- Links the output of a robot's waist drive to the housing that turns on it.
- Datum: the drive's output face, z = 0, z upward.
- Output: a disc 61.96 mm across that stands 2 mm out of the drive. It has eight M6 threads, 13.5 mm deep, on a 48 mm circle, and a 3 mm dowel midway between two of them, 2.4 mm proud. Its centre is open for wires, 17 mm wide.
- Housing above: a foot with a 72 mm bore whose rim starts at z = -1. Its floor lies at z = 14, with four 6.6 mm holes over every second thread. The wires pass through a 20 mm hole in the floor's middle, and some turn off right above the hub into a 20 mm wide slot to the back. Twelve countersunk M4 holes pass through the foot's wall at z = 6.5, 30° apart, the first 15° from a thread.
- Loads: 229 N m of torque at peak, 132 N m of tilting.
- 200 a year.

The hub must pass torque from a flat face into a round foot, so it is a disc that fills the foot's bore: 71.96 mm across and 14 mm high. It is turned from 7075, which holds short threads well.

A 1 mm rim below the datum slips over the output disc and centres the hub on it.

Four M6 screws fix the hub first. Their heads sit 7 mm deep in counterbores, below the housing's floor. The other four holes go straight through, so longer screws from above clamp floor and hub together onto the output.

The twelve radial M4 holes hold the foot's wall. If they alone took the peak torque, each screw would see 229 / (0.036 × 12) = 530 N, a light shear load. Their 5 mm of thread ends short of the M6 holes.

The 18.5 mm bore opens upward in a 5 mm cone, so that the wires bend over no sharp edge.

The part in build123d (millimetres):

```python
"""Yaw hub."""

import math
from dataclasses import dataclass
from build123d import *

YAW_Z = 936
YAW_HUB_D = 72
YAW_HUB_H = 14
PITCH_FOOT_D = 78


@dataclass(frozen=True)
class Drive:
    """One size of joint drive. Its origin is the middle of the output face, and z runs into the drive."""

    name: str
    gear: tuple  # strain wave cup set: size, ratio, the mean N m that it bears, grams
    torque: tuple  # rated and peak at the output, N m: 70% of motor times ratio, and up to twice that, within what the reducer bears
    spline: tuple  # circular spline: outside, width, bolt circle, bolt
    cup: tuple  # flexspline: length, pitch diameter, boss, its bore
    boss: tuple  # screws of the flexspline, class 12.9: number, circle, thread, length
    ring: tuple  # crossed roller bearing: width of the outer ring, diameter of the inner one
    output: tuple  # screws into the inner ring: number, circle, thread
    mount: tuple  # screws of the flange: number, circle, thread, angle of the first
    body: float
    flange: float
    motor: tuple  # stator: outside, stack, end winding, bore; rotor bore
    rating: tuple  # motor: N m, grams of stator and rotor
    shaft: tuple  # bearing bore, bearing outside, shaft bore
    tube: tuple  # outside, bore
    brake: tuple  # outside, height, N m; it stands inside the stator's rear end winding
    back: tuple  # the room under the board: across, and from the end of the stack to the board
    board: tuple  # outside, screw circle, x and y of the bus plugs
    tie: tuple  # through bolts: number, length, thickness of the web that they screw into
    square: float = 0  # across the flats of a flange that has them

    ring_end = property(lambda s: RING_SETBACK + s.ring[0])
    seat = property(lambda s: s.ring_end + 3)
    cup_floor = property(lambda s: s.ring_end + 0.5)
    boss_top = property(lambda s: s.cup_floor + 3)
    spline_seat = property(lambda s: s.cup_floor + s.cup[0])
    shaft_front = property(lambda s: s.spline_seat - 4)
    web = property(lambda s: s.spline_seat + s.spline[1])
    front_bearing = property(lambda s: s.web + 0.2)
    web_end = property(lambda s: s.web + s.tie[2])
    stack = property(lambda s: s.web_end + WINDING_AIR + s.motor[2])
    stack_end = property(lambda s: s.stack + s.motor[1])
    rear = property(lambda s: s.stack_end + s.motor[2] + WINDING_AIR)
    floor = property(lambda s: s.rear + 1.8)
    brake_seat = property(lambda s: s.stack_end + WINDING_AIR + BRAKE_FLOOR)
    brake_top = property(lambda s: s.brake_seat + s.brake[1])
    rear_bearing = property(lambda s: s.brake_seat - BEARING_W)
    nose = property(lambda s: s.rear_bearing - THRUST_LIP)
    rim = property(lambda s: s.stack_end + s.back[1])
    disc_seat = property(lambda s: s.rim - CODE_DISC_GAP - CODE_DISC_T)
    tie_head = property(lambda s: s.web_end - 0.1 - s.tie[1])
    lead_r = property(lambda s: s.back[0] / 2 + 2.3)


RING_SETBACK = 2
BEARING_W = 4
DOWEL_D = 3
WINDING_AIR = 0.4
BRAKE_FLOOR = 1.1
THRUST_LIP = 1
CODE_DISC_T = 0.5
CODE_DISC_GAP = 1.7
WAIST = Drive("Waist", (25, 160, 140, 420), (132, 229), (85, 10, 75, 4), (21.8, 63.5, 40, 20), (8, 30, 6, 16), (13, 62), (8, 48, 6), (6, 95, 4, 30), 88, 102,
              (85, 11, 5.5, 63, 51), (1.18, 307, 85), (25, 32, 21), (19.5, 17), (62, 14, 1.35), (66, 19.5), (86, 79, 15, -23), (12, 45, 6))
METRIC = {2: (0.4, 2.4, 3.8, 4.4), 2.5: (0.45, 2.9, 4.5, 5.2), 3: (0.5, 3.4, 5.5, 6.2), 4: (0.7, 4.5, 7, 7.8), 5: (0.8, 5.5, 8.5, 9.5), 6: (1, 6.6, 10, 11),
          8: (1.25, 9, 13, 14.5), 10: (1.5, 11, 16, 17.5), 16: (2, 17.5, 24, 26)}
X = Vector(1, 0, 0)
Z = Vector(0, 0, 1)


def facing(way, *points):
    """Places whose z points along way: mouths of holes, and seats of screw heads."""
    return [Plane(p, z_dir=way).location for p in points]


def bolt_circle(number, across, z, way, start=0):
    turns = [math.radians(start + 360 * k / number) for k in range(number)]
    return facing(Z * way, *[(across / 2 * math.cos(t), across / 2 * math.sin(t), z) for t in turns])


def moved(frame, places):
    return [frame * p for p in places]


def half_section(*points):
    """The outline (r, z) of a round piece."""
    return Face(Wire.make_polygon([(r, 0, z) for r, z in points]))


def spun(*points):
    return Solid.revolve(half_section(*points), 360, Axis.Z)


def thread_hole(d, grip):
    """A blind tapped hole for a screw that enters by grip: thread, run-out of the tap, and the drill's point."""
    pitch = METRIC[d][0]
    core, end = (d - pitch) / 2, grip + 1.5 * pitch
    floor = end + 1.6 * pitch
    return spun((0, 0), (d / 2, 0), (d / 2, -end), (core, -end), (core, -floor), (0, -floor - core * math.tan(math.radians(20))))


def plain_hole(d, depth, above=0):
    return Solid.make_cylinder(d / 2, depth + above, Plane.XY.offset(-depth))


def screw_hole(d, depth, sunk=0, head=0):
    """A clearance hole below a screw's head, with a counterbore of height sunk above it."""
    r, wide = METRIC[d][1] / 2, (head or METRIC[d][3]) / 2
    return spun((0, sunk), (wide, sunk), (wide, 0), (r, 0), (r, -depth), (0, -depth)) if sunk else plain_hole(2 * r, depth)


def cut(places, cutter):
    with Locations(*places):
        add(cutter, mode=Mode.SUBTRACT)


def output_holes(s, z=0, way=-1):
    return bolt_circle(s.output[0], s.output[1], z, way)


def dowel_place(s):
    return bolt_circle(1, s.output[1], 0, 1, 180 / s.output[0])


YAW = Plane((0, 0, YAW_Z), x_dir=X, z_dir=-Z).location  # frame of the drive: z runs down into it
FOOT_SCREWS = [Rot(0, 0, 15 + 30 * k) * facing(X, (PITCH_FOOT_D / 2, 0, YAW_Z + 6.5))[0] for k in range(12)]
HUB_SEAT, FOOT_SEAT = 7, YAW_HUB_H + 4  # every second screw of the yaw drive's output stands on the pitch housing's floor, and clamps it on the hub
HUB_BOLTS, FOOT_BOLTS = moved(YAW, output_holes(WAIST, -HUB_SEAT))[::2], moved(YAW, output_holes(WAIST, -FOOT_SEAT))[1::2]
HUB_THREADS, HUB_GRIP = [Pos(0, 0, -YAW_Z) * at * Pos(0, 0, (YAW_HUB_D - PITCH_FOOT_D) / 2) for at in FOOT_SCREWS], 5


def yaw_hub_profile():
    r, pilot, bore = YAW_HUB_D / 2 - 0.02, WAIST.ring[1] / 2, WAIST.tube[1] / 2 + 0.75
    return [(pilot, -1), (r, -1), (r, YAW_HUB_H - 0.5), (r - 0.5, YAW_HUB_H), (bore + 5, YAW_HUB_H), (bore, YAW_HUB_H - 5), (bore, 0), (pilot, 0)]


down = Pos(0, 0, -YAW_Z)
with BuildPart() as hub:
    revolve(half_section(*yaw_hub_profile()), Axis.Z)
    cut(moved(down, HUB_BOLTS), screw_hole(6, HUB_SEAT, YAW_HUB_H))
    cut(moved(down, FOOT_BOLTS), screw_hole(6, FOOT_SEAT))
    cut(moved(down * YAW, dowel_place(WAIST)), plain_hole(DOWEL_D + 0.1, 3))
    cut(HUB_THREADS, thread_hole(4, HUB_GRIP))

result = hub.part
```
